This is the moving half of a drone arm's folding joint. Datum: the butt plane on the tube's axis; x outward, y left, z up.

- Butts at x = 0 against the fixed half. A nut sleeve with a 46.0 mm bore and a 45 degree cone, starting at x = 18, pulls it home.
- Turns on a 5.96 mm vertical pin at x = 0, y = 13, in a fork open from z = -8.5 to 9.2 and relieved to 8.6 mm round the pin. The fork's lugs reach past the butt plane, with a 6 mm radius round the pin.
- Stack on the pin: a 12 x 1 mm washer on the fork's floor; above this part another, then a disc spring of 0.95 mm (0.7 fitted) under the pin's head at z = 7.7.
- Folds 135 degrees, against a face leaning 22.5 degrees from the axis.
- Carries a 40 x 36 mm carbon tube from x = 21.
- Passes an 8 mm hose and three leads through the fixed half's window: y -16.2 to 1.5, z ±9.
- 150 N lift acts at x = 340. Outdoors, pesticide.
- 1600 a year.

Most surfaces are round about the tube's axis, so the part is turned from 6061-T6 bar; tongue, bevel and window are then milled.

The spigot is 35.8 mm across, 36 mm long and bored to 32, with 0.1 mm for glue in the tube. At its root the moment is 150 x 0.319 = 48 N m on 1630 mm³: 29 MPa. An M3 hole in its underside takes a screw that clocks the tube.

The 45.96 mm land fits the sleeve and ends in a matching 45 degree cone. The tongue is 16 mm high with a 7 mm end radius, inside the fork's relief. Its 6.15 mm hole leaves the pin free once the faces meet. Seats 12.1 mm across, 0.5 mm deep below and 2 mm above, hold the washers. The upper one swallows washer and slack spring, so the tongue slides into the fork before the pin loads them.

The window's mouth is rounded R2 and its back chamfered, because hose and leads slide over both. The chamfer misses the side at -y, though: there the window reaches up to 0.8 mm outside the bore, and a square end at x = 14 would leave a sharp step where the hose lies. So from x = 14 the window slopes inward at 45 degrees and meets the bore within 1 mm, with no step left there. A chamfer mill cuts this slope from the butt face, through the window. Between chamfer and slope, near z = ±8.5, 1.7 mm of the window's edge at x = 13 stays square on each side; a hooked deburring blade breaks it by hand.

The part in OpenSCAD (millimetres):

```openscad
// Outer hinge.

$fn = 96;

FOLD = 135;
PIVOT_Y = 13;
PIN_D = 6;
TONGUE_R = 7;
RELIEF_R = 8.6;
TONGUE = 16;
FOLD_RING = 12;
// the rings lie in seats of the tongue, which enters its fork with the spring slack
RING_SEAT = FOLD_RING + 0.1;
LOW_SEAT = -7.5;
TOP_SEAT = 6;
PIN_RUN = PIN_D + 0.15;
LAND_D = 45.96;
SPIGOT_D = 35.8;
SPIGOT_L = 36;
HINGE_BORE = 32;
HINGE_WEB = 13;
CONE_AT = 18;
SHOULDER_AT = 21;
CLOCK_SCREW = SHOULDER_AT + 12;  // from below through the tube into its spigot: it sets the pin upright and backs up the glue
WINDOW_SPAN = [-16.2, 1.5];
WINDOW_HALF = 9;
WINDOW_CORNER = 5.2;
WINDOW_ROUND = 2;  // leads and hose slide over these edges as the arm folds
WINDOW_CHAMFER = 1.5;
WINDOW_SLOPE = 1;  // at -y the window reaches up to 0.84 outside the bore, and slopes back into it over this length
LAND_GROOVE = [13.5, 15];
LAND_GROOVE_D = 45;

ALONG_X = [90, 0, 90];
eps = 0.001;

// A rounded window from z0 to z1, grown by g0 at its start and g1 at its end.
module drafted(span, z0, z1, g0 = 0, g1 = 0) {
    hull()
        for (x = [span[0] + WINDOW_CORNER, span[1] - WINDOW_CORNER],
             y = [-1, 1] * (WINDOW_HALF - WINDOW_CORNER))
            translate([x, y, z0])
                cylinder(h = z1 - z0, r1 = WINDOW_CORNER + g0, r2 = WINDOW_CORNER + g1);
}

module hole(d, x, y, z0, z1) {
    translate([x, y, z0]) cylinder(h = z1 - z0, d = d);
}

// The hinge half from above: a butt face and a bevel that stops the fold.
module hinge_plan() {
    far = 80;
    polygon([[0, -30], [far, -30], [far, PIVOT_Y + far * tan(90 - FOLD / 2)], [0, PIVOT_Y]]);
}

module relieved_plan() {
    difference() {
        hinge_plan();
        translate([0, PIVOT_Y]) circle(RELIEF_R);
    }
}

module knuckle_plan() {
    offset(r = -2.6) offset(delta = 2.6) {
        hinge_plan();
        translate([0, PIVOT_Y]) circle(TONGUE_R);
    }
}

WINDOW_BACK = [-13, WINDOW_SPAN[1]];
BACK_RUN_OUT = 0.3;  // the chamfer runs out where the window reaches just outside the bore

// The room for leads and hose: rounded where it opens at x = 0, and chamfered into the spigot's bore.
module cable_window() {
    steps = 16;
    rotate(ALONG_X) {
        drafted(WINDOW_SPAN, -1, eps, WINDOW_ROUND, WINDOW_ROUND);
        for (k = [0 : steps - 1]) {
            a = 90 * k / steps;
            b = 90 * (k + 1) / steps;
            drafted(WINDOW_SPAN,
                    WINDOW_ROUND * (1 - cos(a)), WINDOW_ROUND * (1 - cos(b)) + eps,
                    WINDOW_ROUND * (1 - sin(a)), WINDOW_ROUND * (1 - sin(b)));
        }
        hull() {
            drafted(WINDOW_SPAN, 0, HINGE_WEB + 1);
            drafted(WINDOW_SPAN, HINGE_WEB + 1, HINGE_WEB + 1 + WINDOW_SLOPE, 0, -WINDOW_SLOPE);
        }
        drafted(WINDOW_BACK, HINGE_WEB - WINDOW_CHAMFER - 0.5, HINGE_WEB + BACK_RUN_OUT,
                -0.5, WINDOW_CHAMFER + BACK_RUN_OUT);
    }
}

SPIGOT_END = SHOULDER_AT + SPIGOT_L;

// (radius, height) points
OUTER_PROFILE = [
    [0, -TONGUE_R - 1],
    [LAND_D / 2, -TONGUE_R - 1],
    [LAND_D / 2, CONE_AT],
    [LAND_D / 2 + CONE_AT - SHOULDER_AT, SHOULDER_AT],
    [SPIGOT_D / 2, SHOULDER_AT],
    [SPIGOT_D / 2, SPIGOT_END - 1],
    [SPIGOT_D / 2 - 0.6, SPIGOT_END],
    [HINGE_BORE / 2 + 0.5, SPIGOT_END],
    [HINGE_BORE / 2, SPIGOT_END - 0.5],
    [HINGE_BORE / 2, HINGE_WEB],
    [0, HINGE_WEB]
];

module turned_body() {
    rotate(ALONG_X) rotate_extrude() difference() {
        polygon(OUTER_PROFILE);
        translate([LAND_GROOVE_D / 2, LAND_GROOVE[0]])
            square([LAND_D / 2, LAND_GROOVE[1] - LAND_GROOVE[0]]);
    }
}

module outer_hinge() {
    difference() {
        intersection() {
            turned_body();
            union() {
                linear_extrude(60, center = true) relieved_plan();
                linear_extrude(TONGUE, center = true) knuckle_plan();
            }
        }
        cable_window();
        hole(PIN_RUN, 0, PIVOT_Y, -20, 20);
        hole(RING_SEAT, 0, PIVOT_Y, -20, LOW_SEAT);
        hole(RING_SEAT, 0, PIVOT_Y, TOP_SEAT, 20);
        hole(3, CLOCK_SCREW, 0, -LAND_D / 2, 0);
    }
}

outer_hinge();
```
